Each of the two handle rails on our slab lifter is a steel box tube, 65 wide with a 2 mm wall and outside corners of R4. It slips over a solid steel stub and is pulled up against it from below. We need the part that spreads the screws' pull over the tube's floor.

Datum: the middle of the screw pattern, on the tube's underside.

- Screws: four M6 into the stub, 46 apart across the tube and 74 along it.
- The stub reaches 47 forward of the datum and 53 back.
- The handle, drawn out, is 1358 ahead.

Worst case is a person leaning with 300 N on one grip. That puts 387 N, downward, on the handle's nearer side. The rail must not work loose or dent. The part must stay within the tube's sides. The yard is wet, with stone slurry. One per rail: 600 a year.

Leaning on the handle tries to peel the tube's floor off the front of the stub. Taken between the two rows of screws, the pull on the front pair is 387 N x 1395 / 74 = 7.3 kN. Under bare screw heads, the 2 mm floor would have to carry that in bending from the side walls to the screws.

So a flat plate goes under it, 5 mm thick: in bending, (5 / 2)² makes it about six times as strong as the floor. It is laser cut from S355 for its higher yield, tumbled to take off the edges, and powder coated.

The plate is 63 wide. It covers the floor's flat of 57 right up to the corners, yet stays 1 mm inside the tube's sides. Its length of 94 brings the front edge level with the end of the stub, where the pull is greatest. The four holes are 6.6, plain clearance for M6.

The part in CadQuery (millimetres):

```python
"""Rail clamp."""

import cadquery as cq

CLEAR = {3: 3.4, 4: 4.5, 5: 5.5, 6: 6.6, 8: 9, 10: 11}
STUB_PITCH = (46, 74)
RAIL_CLAMP, RAIL_CLAMP_T = (63, 94), 5


def make_rail_clamp():
    """Squeezes the rail's floor against the stub from wall to wall. With 300 N on one grip of the drawn-out handle, its front pair of screws carries 7.3 kN.

    The origin is in the middle of the lower face, under the screw heads. The top face, at z = 5, lies against the tube's underside, so the brief's datum is there.
    """
    return (
        cq.Workplane("XY")
        .rect(*RAIL_CLAMP)
        .extrude(RAIL_CLAMP_T)
        .edges("|Z")
        .fillet(5)
        .faces(">Z")
        .workplane(origin=(0, 0, RAIL_CLAMP_T))
        .rarray(*STUB_PITCH, 2, 2)
        .hole(CLEAR[6])
    )


result = make_rail_clamp()
```
